Pans are stored in a drawer right under an oven's gas burner, which runs at about 400 °C. We need something between them. Heights are from the floor, depths from the front frame's face.

Two drawer guides carry it. Their level top lips are at height 175, 328 to 346 mm out from the middle on each side, and run from depth 5 to 540. The drawer slides below, its rim at height 173. Its front holds a plastic pull at heights 184 to 218, ahead of the frame, which must not see the burner either. The burner box's floor is at height 250, and its front flange hangs down to 236 just behind the frame. Burner air and an ignition lead come in from the rear, above height 195, and must stay free. Nothing loads the part but its own weight. We build 60,000 ranges a year.

This is a radiation screen with no load, so 0.5 mm galvanised steel is enough. The bright surface reflects heat, and the burner's air sweeps over it on its way in. I estimate 140 °C, still to be measured.

The sheet is 688 mm wide and lies flat on both guides, with 16 mm of overlap on each lip for spot welds. That puts its underside there at 175 mm, 2 mm above the drawer's rim.

At the front it turns up 65 mm, to height 240. This covers the plastic pull, which ends at 218, and overlaps the burner box's hanging flange by 4 mm, so there is no straight view through. At the rear it turns up only 15 mm, to 190: enough to stiffen the edge, and below the air and the lead. Blanking, a pressed cross-break and two plain bends make it.

A flat sheet is not sure to clear the drawer when hot. Between the lips, 656 x 506 mm of thin sheet hangs free, and if flat it sags 1 to 2 mm under its own weight. If its middle gets 40 K hotter than its welded edges, it grows 0.24 mm more than they do over the 506 mm, and a flat one can bow by up to 7 mm. The drawer's back rim passes only 3.4 mm below. So a cross-break raises the middle of the field between the lips by 5 mm. Even less 2 mm of sag, the middle stands 3 mm above the lips, so that it bows up, away from the drawer. The same growth lifts it about 4 mm more, to height 185, which is still 10 mm below the air and the lead.

CAD program (FreeCAD, mm):

```python
"""Burner shield. Bright sheet that roofs the drawer and hides its pull from the burner box; the burner's air passes over it and cools it."""

import math

import FreeCAD as App
import Part
from FreeCAD import Vector

SHIELD_T = 0.5
FRAME_T = 0.8
RIM_H = 2
GUIDE_X = 346
GUIDE_TOP = 175
LINER_Y = (FRAME_T - RIM_H, 500)
PAN_Z = 250
DISH = 10
DISH_Y = LINER_Y[1] + DISH
BEND_R = 1 + SHIELD_T  # outside radius
FIELD_HALF = GUIDE_X - 18  # the free field ends at the guides' lips
FIELD_Y = (10, DISH_Y - 6)  # leaves the sheet flat beside its bends
FIELD_RISE = 5  # of the cross-break, so that the hot sheet bows up, away from the drawer


def field_peak(z):
    """Low pyramid over the free field, with its foot at height z; its slanting edges are the cross-break's creases."""
    (front, rear), top = FIELD_Y, z + FIELD_RISE
    along = Part.Face(Part.makePolygon([
        Vector(-GUIDE_X, front, z),
        Vector(-GUIDE_X, rear, z),
        Vector(-GUIDE_X, (front + rear) / 2, top),
        Vector(-GUIDE_X, front, z),
    ])).extrude(Vector(2 * GUIDE_X, 0, 0))
    across = Part.Face(Part.makePolygon([
        Vector(-FIELD_HALF, 0, z),
        Vector(FIELD_HALF, 0, z),
        Vector(0, 0, top),
        Vector(-FIELD_HALF, 0, z),
    ])).extrude(Vector(0, DISH_Y, 0))
    return along.common(across)


def point(y, z):
    """Point of the sheet's profile, which lies at the sheet's left end."""
    return Vector(-(GUIDE_X - 2), y, z)


def line(start, end):
    return Part.LineSegment(point(*start), point(*end)).toShape()


def bend(y, side, r):
    """Quarter arc about (y, GUIDE_TOP + BEND_R), from its lowest point up to the front (side -1) or the rear (side 1)."""
    z = GUIDE_TOP + BEND_R
    d = r * math.sqrt(0.5)
    return Part.Arc(point(y, z - r), point(y + side * d, z - d), point(y + side * r, z)).toShape()


profile = Part.Wire([
    line((4, PAN_Z - 10), (4, GUIDE_TOP + BEND_R)),
    bend(4 + BEND_R, -1, BEND_R),
    line((4 + BEND_R, GUIDE_TOP), (DISH_Y - BEND_R, GUIDE_TOP)),
    bend(DISH_Y - BEND_R, 1, BEND_R),
    line((DISH_Y, GUIDE_TOP + BEND_R), (DISH_Y, GUIDE_TOP + 15)),
    line((DISH_Y, GUIDE_TOP + 15), (DISH_Y - SHIELD_T, GUIDE_TOP + 15)),
    line((DISH_Y - SHIELD_T, GUIDE_TOP + 15), (DISH_Y - SHIELD_T, GUIDE_TOP + BEND_R)),
    bend(DISH_Y - BEND_R, 1, BEND_R - SHIELD_T),
    line((DISH_Y - BEND_R, GUIDE_TOP + SHIELD_T), (4 + BEND_R, GUIDE_TOP + SHIELD_T)),
    bend(4 + BEND_R, -1, BEND_R - SHIELD_T),
    line((4 + SHIELD_T, GUIDE_TOP + BEND_R), (4 + SHIELD_T, PAN_Z - 10)),
    line((4 + SHIELD_T, PAN_Z - 10), (4, PAN_Z - 10)),
])
sheet = Part.Face(profile).extrude(Vector(2 * (GUIDE_X - 2), 0, 0))

result = sheet.fuse(field_peak(GUIDE_TOP + SHIELD_T)).cut(field_peak(GUIDE_TOP))
Part.show(result)
```
